The underside of a round forearm holder, 71 mm in radius, has drive and circuit openings that need a flush, removable lid, which must also shed 2 W from a motor and let air reach the circuits. From the floor line (angles positive to the right, seen from the hand end) and hand end, its seat at 70 mm radius spans −29.3° to 40.3° from 41.6 mm, −41.8° to 40.3° from 101.6 to 151.4 mm, then −41.8° to −14.2° up to 220.4 mm, and 14.2° to 76.3° from 134.6 to 225.9 mm. M3 threads lie at (−18°, 47), (35°, 47), (18°, 102), (19°, 150), (72°, 141), (72°, 219), (19°, 219) and (−19°, 215); two trimmers at 49.7° and 54.6°, 218 mm, need a screwdriver. The circuits lie around 53° and 188 mm. The motor, 16 mm across, lies at −33°, 0.6 mm under the lid; a bead of thermal gap filler, 8 mm wide from 133.5 to 195.5 mm, joins the two. The exoskeleton's next link bolts to the floor between the two rear parts of the seat, on a strip 35 mm wide. Indoors, wiped clean, 25 a year.

The seat is 1 mm below the holder's surface, so 1 mm sheet closes it flush. Aluminium spreads the heat where a plastic lid would trap it: 186 cm² at 10 W/m²K sheds 2 W with a mean rise of about 11 K. The heat enters at one rear arm and has to spread through 1 mm sheet, so over the motor the rise is about twice the mean, a little over 20 K. Half-hard 3003-H14 still rolls easily to the radius.

All holes and the outline are laser-cut in the flat, then the sheet is rolled and painted, so no forming tool is needed. The edge keeps 0.4 mm from the seat's border, and the corners are rounded to 3 mm.

The rear is split into two arms that leave the holder's middle strip bare. Whatever is mounted there can stay on when the lid comes off.

Two rows of nine slots, 12 × 1.6 mm, ventilate the circuits. The trimmers are reached through 4 mm holes, and eight 3.4 mm holes take the screws.

The part in FreeCAD (millimetres):

```python
"""Cover. Closes both bays, flush with the holder, and comes off with the link bolted on

The origin is on the holder's axis at the hand end: y runs toward the elbow, the floor lies toward -z, and positive angles toward +x.
"""

import math
import FreeCAD as App
import Part
from FreeCAD import Vector

HOLDER_R = 71
SEAT_R = 62
MOTOR_RECESS_A = (-35, -29)  # a recess in the holder; the lid's front part begins at its second angle
KEEL_A = 14.5  # each side of the floor holes the wall is solid: a seat 35 wide for the link
BOARD_A = 53
BOARD_Y = 188
TRIMMERS = ((-4, -30), (2, -30))
TRIMMER_HOLE_D = 4
COVER_T = 1
COVER_R = HOLDER_R - COVER_T
COVER_PATCHES = ((MOTOR_RECESS_A[1], 40, 42, 102), (-41.5, 40, 102, 151), (-41.5, -KEEL_A, 151, 220), (KEEL_A, 76, 135, 225.5))  # angles and stations
COVER_CORNER = 3
COVER_SCREWS = ((-18, 47), (35, 47), (18, 102), (19, 150), (72, 141), (72, 219), (19, 219), (-19, 215))
VENT = (12, 1.6)
VENT_AS = (31, 59)  # air for the board
VENT_Y = 183
VENT_PITCH = 4
VENTS = 9
M3_CLEAR = 3.4
THROUGH = 200


def polar(r, angle):
    return r * math.sin(math.radians(angle)), -r * math.cos(math.radians(angle))


def outward(angle, r, y):
    """On the radius at that angle: x across, z away from the axis."""
    x, z = polar(r, angle)
    turn = App.Rotation(Vector(0, 1, 0), -angle) * App.Rotation(Vector(1, 0, 0), 180)
    return App.Placement(Vector(x, y, z), turn)


TRIMMER_HOLES = [(BOARD_A + math.degrees(x / COVER_R), BOARD_Y - y) for x, y in TRIMMERS]


def sector(r0, r1, a0, a1, y0, y1):
    """A block with radial sides and flat ends, along the main axis."""
    corners = [polar(r0, a0), polar(r0, a1), polar(r1, a1), polar(r1, a0)]
    points = [Vector(x, y0, z) for x, z in corners]
    face = Part.Face(Part.makePolygon(points + points[:1]))
    return face.extrude(Vector(0, y1 - y0, 0))


def cover_blank():
    """The cover's curved slab."""
    # the blocks reach well past the wall on both sides, so that only their radial sides and ends trim it
    blocks = [sector(SEAT_R, 2 * HOLDER_R, *patch) for patch in COVER_PATCHES]
    outline = blocks[0].multiFuse(blocks[1:]).removeSplitter()
    axis = Vector(0, 1, 0)
    tube = Part.makeCylinder(HOLDER_R, 2 * THROUGH, Vector(0, 0, 0), axis).cut(
        Part.makeCylinder(COVER_R, 2 * THROUGH, Vector(0, 0, 0), axis))
    slab = tube.common(outline)
    corners = [e for e in slab.Edges if isinstance(e.Curve, Part.Line) and abs(e.Length - COVER_T) < 1e-3]
    return slab.makeFillet(COVER_CORNER, corners)


def slot(length, width, height):
    r = width / 2
    x = length / 2 - r
    wire = Part.Wire([
        Part.LineSegment(Vector(-x, -r, 0), Vector(x, -r, 0)).toShape(),
        Part.Arc(Vector(x, -r, 0), Vector(x + r, 0, 0), Vector(x, r, 0)).toShape(),
        Part.LineSegment(Vector(x, r, 0), Vector(-x, r, 0)).toShape(),
        Part.Arc(Vector(-x, r, 0), Vector(-x - r, 0, 0), Vector(-x, -r, 0)).toShape(),
    ])
    return Part.Face(wire).extrude(Vector(0, 0, height))


cover = cover_blank()

cuts = []
for d, places in ((M3_CLEAR, COVER_SCREWS), (TRIMMER_HOLE_D, TRIMMER_HOLES)):
    hole = Part.makeCylinder(d / 2, 3 * COVER_T, Vector(0, 0, -2 * COVER_T))
    for a, y in places:
        cuts.append(hole.transformed(outward(a, HOLDER_R, y).toMatrix()))

vent = slot(*VENT, THROUGH)
for a in VENT_AS:
    for i in range(VENTS):
        y = VENT_Y + (i - (VENTS - 1) / 2) * VENT_PITCH
        cuts.append(vent.transformed(outward(a, SEAT_R, y).toMatrix()))

result = cover.cut(cuts)
Part.show(result)
```
